Six braking resistors are stacked on an aluminium plate in a control box, and their heat must leave through holes in the rear panel without passing other electronics. The stack is 298 mm wide and 138 high, and lies 13 to 93 mm from that panel. It gives off about 710 W, and its cases may reach 150 °C. A 120 mm fan with holes 105 mm apart blows 90 m³/h towards the panel. Six twin leads leave at one side, 53 mm from the panel, at heights from 17.5 to 130 mm in steps of 22.5. At the other, two sensor leads leave 31 mm from the panel, 17.5 and 130 mm up, and an earth lead 49 mm from it, 128.5 mm up. Keep 10 mm between resistors and sheet. 40 are needed a year.

At 0.025 m³/s the air warms by 710 / (0.025 x 1.2 x 1005) = 24 K, provided that all of it passes the stack. So the cover is a tunnel: a hat section with the fan's wall at one end and the other end open, 1 mm short of the rear panel.

It is 324 mm wide and 152 high outside. That leaves 11 mm beside the resistors' ears and 12 mm above the top one. The fan's wall has a 116 mm opening and stands about 20 mm from the stack, so the air can spread. Nine 10 mm holes in the sides take grommets for the leads. The feet turn outward, where their four M5 screws can be reached.

I use 2 mm galvanised sheet, laser-cut and left bare, so there is no paint to age beside cases at 150 °C. Feet are bent first, then the sides, and the fan's wall last, across their ends with a 2 mm gap.

The part in CadQuery (millimetres):

```python
"""Resistor hood, built about the middle of its crown's underside: the fan's wall is towards +y, the rear panel at y = -56, the top of the aluminium plate at z = -150."""

import math
import cadquery as cq

SHEET, BEND_R = 2, 2
BOX_LONG = 305
PANEL_GAP = 0.6
FAN_PITCH = 105
LUG_T = 2
LUG_AXIS = 3.5
LUG_WASHER_T = 0.5
BAY_IN, BAY_OUT, BAY_W, BAY_H = 188, BOX_LONG - SHEET - 1, 324, 152
BAY_FOOT, BAY_PITCH, BAY_INLET = 17, (342, 70), 116
RESISTOR_SIZE = (80, 270, 15)
RESISTOR_R = 250
RESISTOR_LIFT, RESISTOR_POST = 10, 20
RESISTOR_LEVELS = [RESISTOR_LIFT + k * (LUG_T + LUG_WASHER_T + RESISTOR_POST) for k in range(6)]
CUT_OUT_LEADS = (22, 16)
EARTH_LEAD = 4
LEAD_HOLE = 10
CLEARANCE = {3: 3.2, 4: 4.5, 5: 5.5, 6: 6.6, 8: 9}

LEAD_LEVELS = [z + RESISTOR_SIZE[2] / 2 for z in RESISTOR_LEVELS]
STACK_TOP = RESISTOR_LEVELS[-1] + LUG_T + LUG_WASHER_T
LEAD_SPOTS = [(0, -1, z) for z in LEAD_LEVELS] + [(CUT_OUT_LEADS[0], 1, z) for z in LEAD_LEVELS[::5]] + [(EARTH_LEAD, 1, STACK_TOP + LUG_AXIS)]

back = BEND_R + SHEET  # setback of a square bend
HOOD_L = BAY_OUT - BAY_IN - back
HOOD_R = BAY_OUT - HOOD_L / 2  # the hood's middle, along the bay
side = BAY_W / 2
foot_z = SHEET - BAY_H


def hat():
    """A hat section along y; the underside of its crown lies on z = 0."""
    half = (
        cq.Workplane("XZ")
        .lineTo(side - back, 0)
        .tangentArcPoint((side - SHEET, -BEND_R), relative=False)
        .lineTo(side - SHEET, foot_z + back)
        .tangentArcPoint((side + BEND_R, foot_z), relative=False)
        .lineTo(side + BAY_FOOT, foot_z)
        .lineTo(side + BAY_FOOT, foot_z + SHEET)
        .lineTo(side + BEND_R, foot_z + SHEET)
        .tangentArcPoint((side, foot_z + back), relative=False)
        .lineTo(side, -BEND_R)
        .tangentArcPoint((side - back, SHEET), relative=False)
        .lineTo(0, SHEET)
        .close()
        .extrude(HOOD_L / 2, both=True)
    )
    bores = (
        cq.Workplane("XY", origin=(0, 0, foot_z))
        .rarray(*BAY_PITCH, 2, 2)
        .circle(6 / 2)
        .extrude(SHEET)
    )
    return half.mirror("YZ", union=True).cut(bores)


def fan_bend():
    y, z, s = HOOD_L / 2, -BEND_R, math.sqrt(0.5)
    return (
        cq.Workplane("YZ")
        .moveTo(y, 0)
        .threePointArc((y + BEND_R * s, z + BEND_R * s), (y + BEND_R, z))
        .lineTo(y + back, z)
        .threePointArc((y + back * s, z + back * s), (y, SHEET))
        .close()
        .extrude(side - back, both=True)
    )


def fan_wall():
    top, bottom = -BEND_R, foot_z + PANEL_GAP
    return (
        cq.Workplane("XZ", origin=(0, HOOD_L / 2 + back, 0))
        .polyline([
            (side - back, top), (side, top - back), (side, bottom),
            (-side, bottom), (-side, top - back), (back - side, top),
        ])
        .close()
        .center(0, SHEET - BAY_H / 2)
        .circle(BAY_INLET / 2)
        .rarray(FAN_PITCH, FAN_PITCH, 2, 2)
        .circle(CLEARANCE[4] / 2)
        .extrude(SHEET)
    )


def lead_holes(k):
    """The leads' holes through the side towards k * x."""
    spots = [(HOOD_R - RESISTOR_R - x, z + foot_z) for x, way, z in LEAD_SPOTS if way == k]
    return (
        cq.Workplane("YZ", origin=(k * side, 0, 0))
        .pushPoints(spots)
        .circle(LEAD_HOLE / 2)
        .extrude(-k * SHEET)
    )


# A hat section with the fan's wall at its inner end; the leads leave through its two sides.
result = (
    hat()
    .cut(lead_holes(-1))
    .cut(lead_holes(1))
    .union(fan_bend().union(fan_wall()))
)
```
